- What it does: a robot's elbow is driven by a lever that pushes this cross bar, and the bar swings the forearm.
- Datum: forearm mid-plane, z along the bar. The bar's axis lies 61 mm from the elbow axis.
- Forearm plates: 5 mm thick, inner faces at z = ±38.7, each with a reamed 7 mm hole on the bar's axis.
- Lever: from z = -25 to -20. Its slot will be milled to suit the bar; its end is 20 mm wide and needs at least 4 mm of metal beside the slot.
- Cables are tied to the bar near z = -8.
- Load: 350 N from the lever at the motor's peak, in either direction.
- The bar must also hold the plates at their spacing.
- Yearly need: 300.

The lever pushes close to one plate, so I treat the bar as simply supported at the plates' middles: 350 × 18.7 × 63.7 / 82.4 = 5,060 N mm. At 10 mm diameter that is 52 MPa, which 6061 carries easily. It also leaves 5 mm of metal on each side of the lever's slot.

Ten millimetres is a stock size. I use drawn bar and leave its surface as the one the lever works on, so only the ends are turned.

Each end has a 6.98 mm spigot for the reamed hole. The shoulders sit 77.4 mm apart and set the plates' spacing. The spigots carry the push, so the screws only clamp. Each spigot is 4.7 mm long, 0.3 mm short of the plate's thickness, so a washer bears on the plate and not on the bar. An M4 thread 13 mm deep in each end takes the screw.

The part in FreeCAD (millimetres):

```python
"""Lever bar."""

import FreeCAD as App
import Part
from FreeCAD import Vector

INCH = 25.4
PLATE_T = 5
PLAY = 0.1  # along a shaft
SLIP = 0.02
EDGE = 0.3
PITCH = {2: 0.4, 3: 0.5, 4: 0.7, 5: 0.8}
JOINT_BUSH_COLLAR = INCH * 1 / 16  # stock inch size
SHIM_T = 0.5
ARM_OUT = 51
ARM_IN = ARM_OUT - PLATE_T
JOINT_GAP = round(JOINT_BUSH_COLLAR + PLAY, 1)
SET_GAP = JOINT_GAP + SHIM_T + PLAY  # leaves each joint 0.4 of end play, more than its plates and flanges stray
FORE_OUT = ARM_IN - SET_GAP
FORE_IN = FORE_OUT - PLATE_T
SPIGOT = 7
END_THREAD = 13
LEVER_BAR_D = 10

Z = Vector(0, 0, 1)


def tap_drill(d, depth):
    """Diameter and full depth of the hole under a thread."""
    return d - PITCH[d], depth + 3 * PITCH[d]


def cut_tap(piece, d, at, along, depth=END_THREAD):
    """Sinks a tapped hole with a chamfered mouth into the piece."""
    core, full = tap_drill(d, depth)
    for tool in (
        Part.makeCylinder(d / 2, depth, at, along),
        Part.makeCylinder(core / 2, full, at, along),
        Part.makeCone(core / 2, 0, 0.3 * core, at + along * full, along),
        Part.makeCone(d / 2 + EDGE, d / 2, EDGE, at, along),
    ):
        piece = piece.cut(tool)
    return piece


def chamfered_bar(d, half):
    """A round bar about z, centred on the origin, with both ends chamfered."""
    bar = Part.makeCylinder(d / 2, 2 * half, Z * -half)
    return bar.makeChamfer(EDGE, [e for e in bar.Edges if isinstance(e.Curve, Part.Circle)])


def cross_shaft(d, half, end):
    """A fixed shaft between two plates, with a spigot in each."""
    return chamfered_bar(d, half).fuse(chamfered_bar(SPIGOT - SLIP, end)).removeSplitter()


end = FORE_IN + PLATE_T - EDGE
piece = cross_shaft(LEVER_BAR_D, FORE_IN, end)
piece = cut_tap(piece, 4, Z * -end, Z)
piece = cut_tap(piece, 4, Z * end, Z * -1)

result = piece.removeSplitter()
Part.show(result)
```
